- A fitter pulls a 100 kg breaker out of its cradle by two upright grips, one on each rail. This is the grip.
- It sits on a flat steel tang, 18 mm wide and 6 mm thick. Datum: the middle of the tang's inner face, the one toward the breaker.
- The tang has two M4 threads, 55 mm above and below the datum.
- The cradle's wall stands 12.6 mm outward of the datum face. Seen from the front, the gap between tang and wall should be covered, without touching the wall.
- The breaker's cover begins 15 mm behind the datum. Beside the right-hand grip it also has a nose, which reaches 33 mm in front of the datum and stands about 34 mm inward of the datum face.
- Pull: about 150 N in all, which one hand may have to give alone.
- Four fingers must find a hold, with no screw head in their way.
- It is used beside electrical gear at −20 to 60 °C, so it must be flame-retardant.
- 3,000 a year, half of them for each side.

Four fingers need a long hold in a shallow space, so the grip is an upright trough, 24 × 130 mm outside and 9 mm deep. Beside the cover's nose this leaves 34 − 9 = 25 mm, room for a bare finger about 20 mm thick. It is injection-moulded in flame-retardant PA6 with 30% glass.

The fingers pull on the trough's front wall, which is about 2.5 mm thick and 6.5 mm high. With 150 N at its rim over 80 mm of hand, it sees 150 × 6.5 / (80 × 2.5² / 6) = 12 MPa. The rim is rounded by 0.8 mm for the fingers.

Two M4 screws go through the 2.5 mm floor. Their heads, 3.1 mm high, stay below the rim.

A lip passes in front of the tang and reaches 10 mm toward the wall. It hides most of the gap and stays 2.6 mm clear of the wall.

Top and bottom are alike, so the same moulding turned over fits the other side. Walls are drafted 1° so that it leaves the mould.

CAD program (FreeCAD, mm):

```python
"""Rail grip."""

import math

import FreeCAD as App
import Part
from FreeCAD import Vector

SIDES = (-1, 1)
DEEP_DRAFT = 1
ROOT_R = 1
CLEAR = {2.9: 3.2, 3: 3.4, 4: 4.5, 4.2: 4.5, 4.8: 5.5, 5: 5.5, 6: 6.6, 6.3: 7, 8: 9}
GRIP_SIZE, GRIP_WALL, GRIP_RIM, GRIP_LIP = (24, 130), 2.5, 9, 10
GRIP_SCREWS = [(0, s * 55) for s in SIDES]


def pane(x, y, width, height, r=0):
    """Outline of a rectangle across x, centred on (y, 0), with corners of radius r."""
    u, v = width / 2 - r, height / 2 - r
    corners = [Vector(x, y + a, b) for a, b in ((u, v), (-u, v), (-u, -v), (u, -v))]
    if not r:
        return Part.makePolygon(corners + corners[:1])

    arcs = []
    for i, centre in enumerate(corners):
        angles = [math.radians(90 * i + a) for a in (0, 45, 90)]
        arcs.append([centre + Vector(0, r * math.cos(a), r * math.sin(a)) for a in angles])
    edges = []
    for i, points in enumerate(arcs):
        edges.append(Part.Arc(*points).toShape())
        edges.append(Part.LineSegment(points[2], arcs[(i + 1) % 4][0]).toShape())
    return Part.Wire(edges)


def drafted(x, length, y, width, height, r=0):
    """Block that starts at x and narrows by the draft along its length."""
    inset = abs(length) * math.tan(math.radians(DEEP_DRAFT))
    start = pane(x, y, width, height, r)
    end = pane(x + length, y, width - 2 * inset, height - 2 * inset, r - inset if r else 0)
    return Part.makeLoft([start, end], True, True)


def edges_at(shape, x):
    """Edges that lie in the plane across x."""
    return [e for e in shape.Edges if abs(e.CenterOfMass.x - x) < 1e-4]


def make_rail_grip():
    """An upright pull on the rail's tang, with a trough for the fingers and a lip that covers the gap to the wall; x = 0 lies on the tang."""
    (width, height), wall = GRIP_SIZE, GRIP_WALL
    grip = drafted(0, -GRIP_RIM, 0, width, height, 2 * wall)

    room = drafted(-GRIP_RIM, GRIP_RIM - wall, 0, width - 2 * wall, height - 2 * wall, wall)
    room = room.makeFillet(ROOT_R, edges_at(room, -wall))
    grip = grip.cut(room)
    grip = grip.makeFillet(0.8, edges_at(grip, -GRIP_RIM))

    lip = drafted(0, GRIP_LIP, (wall - width) / 2, wall, height - 4 * wall)
    grip = grip.fuse(lip)

    for y, z in GRIP_SCREWS:
        grip = grip.cut(Part.makeCylinder(CLEAR[4] / 2, wall, Vector(-wall, y, z), Vector(1, 0, 0)))
    return grip


result = make_rail_grip()
Part.show(result)
```
